- Job: passes a servo motor's torque to the large gear that turns a robot's column.
- Motor shaft: 32 mm diameter, with a seat 30 mm long between its shoulder and its tip. A 10 × 8 × 25 mm parallel key sits in the middle of the seat, 5 mm deep in the shaft.
- Mating gear: 96 teeth, module 3, 20° pressure angle, straight teeth, 30 mm face, on a parallel axis 180 mm away.
- Load: 48 Nm continuous, 150 Nm peak, in both directions, up to 3,300 rpm.
- It runs in oil, in a closed housing, and comes out together with the motor.
- 600 a year.

The centre distance settles the teeth: 2 × 180 / 3 − 96 = 24, on a pitch diameter of 72 mm. The face uses the full 30 mm of the shaft's seat.

At 150 Nm the tooth force is 150 / 0.036 = 4.2 kN. By Lewis's formula, with a form factor of 0.34, that bends the root with about 137 MPa. The load reverses and the pinion turns four times as often as its mate, so I choose 16MnCr5, hobbed and case-hardened for a hard flank over a tough core.

Hardening distorts the bore, so it is ground afterwards, to 31.97 mm. The gear is shrunk on warm, and its grip on the shaft keeps the reversing torque from working any play at the key. The keyway is broached right through and still leaves 12 mm of steel below the tooth roots. Each tooth is 0.12 mm thinner than nominal for backlash. Half-millimetre chamfers at both ends of the bore lead it onto the shaft.

The part in build123d (millimetres):

```python
"""A1 pinion."""

import math
from build123d import *

def up(z):
    return Pos(0, 0, z)


HOME = Pos(0, 0, 0)


def polar(radius, angle):
    return radius * math.cos(math.radians(angle)), radius * math.sin(math.radians(angle))


def outline(points, at=HOME):
    """A sketch through corners (x, y), or (x, y, radius) where the corner is rounded."""
    spots, corners, edges = [Vector(p[0], p[1]) for p in points], [], []
    for k, point in enumerate(points):
        here = spots[k]
        if len(point) < 3 or not point[2]:
            corners.append([here])
            continue
        back, ahead = (spots[k - 1] - here).normalized(), (spots[(k + 1) % len(spots)] - here).normalized()
        half = math.acos(back.dot(ahead)) / 2
        run, crown = point[2] / math.tan(half), point[2] / math.sin(half) - point[2]
        corners.append([here + back * run, here + (back + ahead).normalized() * crown, here + ahead * run])
    for corner, following in zip(corners, corners[1:] + corners[:1]):
        if len(corner) == 3:
            edges.append(Edge.make_three_point_arc(*corner))
        if (following[0] - corner[-1]).length > 1e-6:
            edges.append(Edge.make_line(corner[-1], following[0]))
    return at * Face(Wire(edges))


def oblong(x0, x1, y0, y1, radius=0):
    return [(x0, y0, radius), (x1, y0, radius), (x1, y1, radius), (x0, y1, radius)]


def turned(profile, at=HOME, mode=Mode.ADD):
    """Revolves a half section (radius, z) about the frame's z."""
    revolve(outline(profile, at * Rot(90, 0, 0)), Axis(at), mode=mode)


def pad(points, z0, z1, at=HOME, mode=Mode.ADD):
    extrude(outline(points, at * up(z0)), z1 - z0, dir=Plane(at).z_dir, mode=mode)


def pocket(points, z0, z1, at=HOME):
    pad(points, z0, z1, at, Mode.SUBTRACT)


KEYS = {20: (6, 6, 3.5, 2.8, 18), 25: (8, 7, 4, 3.3, 20), 32: (10, 8, 5, 3.3, 25), 35: (8, 7, 4, 3.3, 20), 40: (8, 7, 4, 3.3, 20), 60: (10, 8, 5, 3.3, 22)}


def keyway(d, z0, z1):
    width, _, _, depth, _ = KEYS[d]
    pocket(oblong(0, d / 2 + depth, -width / 2, width / 2), z0, z1)


HUB_PRESS = 0.03  # how much smaller than the shaft the bore is, for a hub that is shrunk on warm
MODULE, PRESSURE_ANGLE, BACKLASH = 3, 20, 0.12
SPUR_GEARS = {"A1 pinion": (24, 32, 30), "Pinion": (24, 25, 25), "Cheek gear": (56, 25, 25), "A4 gear": (36, 60, 25), "A5 gear": (36, 40, 25)}


def flank(teeth, backlash=BACKLASH):
    """Radius and half angle of an involute tooth at its root, the flank's foot, middle and tip."""
    pitch, alpha = MODULE * teeth / 2, math.radians(PRESSURE_ANGLE)
    base, root, tip = pitch * math.cos(alpha), pitch - 1.25 * MODULE, pitch + MODULE
    foot = max(base, root + 0.5)

    def half(r):
        roll = math.acos(min(base / r, 1))
        return math.degrees((math.pi * MODULE / 2 - backlash) / (2 * pitch) + math.tan(alpha) - alpha - math.tan(roll) + roll)

    return [(r, half(r)) for r in (root, foot, (foot + tip) / 2, tip)]


def toothed(teeth, at=HOME):
    edges, points = [], flank(teeth)
    for k in range(teeth):
        angle = 360 * k / teeth
        rise, fall = [polar(r, angle - a) for r, a in points], [polar(r, angle + a) for r, a in points[::-1]]
        following = polar(points[0][0], angle + 360 / teeth - points[0][1])
        edges += [Edge.make_line(*rise[:2]), Edge.make_three_point_arc(*rise[1:]), Edge.make_three_point_arc(rise[3], polar(points[3][0], angle), fall[0])]
        edges += [Edge.make_three_point_arc(*fall[:3]), Edge.make_line(*fall[2:]), Edge.make_line(fall[3], following)]
    return at * Face(Wire(edges))


def make_spur_gear(teeth, d, width):
    with BuildPart() as part:
        extrude(toothed(teeth), width, dir=(0, 0, 1))
        r = (d - HUB_PRESS) / 2
        turned([(0, 0), (r + 0.5, 0), (r, 0.5), (r, width - 0.5), (r + 0.5, width), (0, width)], mode=Mode.SUBTRACT)
        keyway(d, 0, width)
    return part.part


result = make_spur_gear(*SPUR_GEARS['A1 pinion'])
```
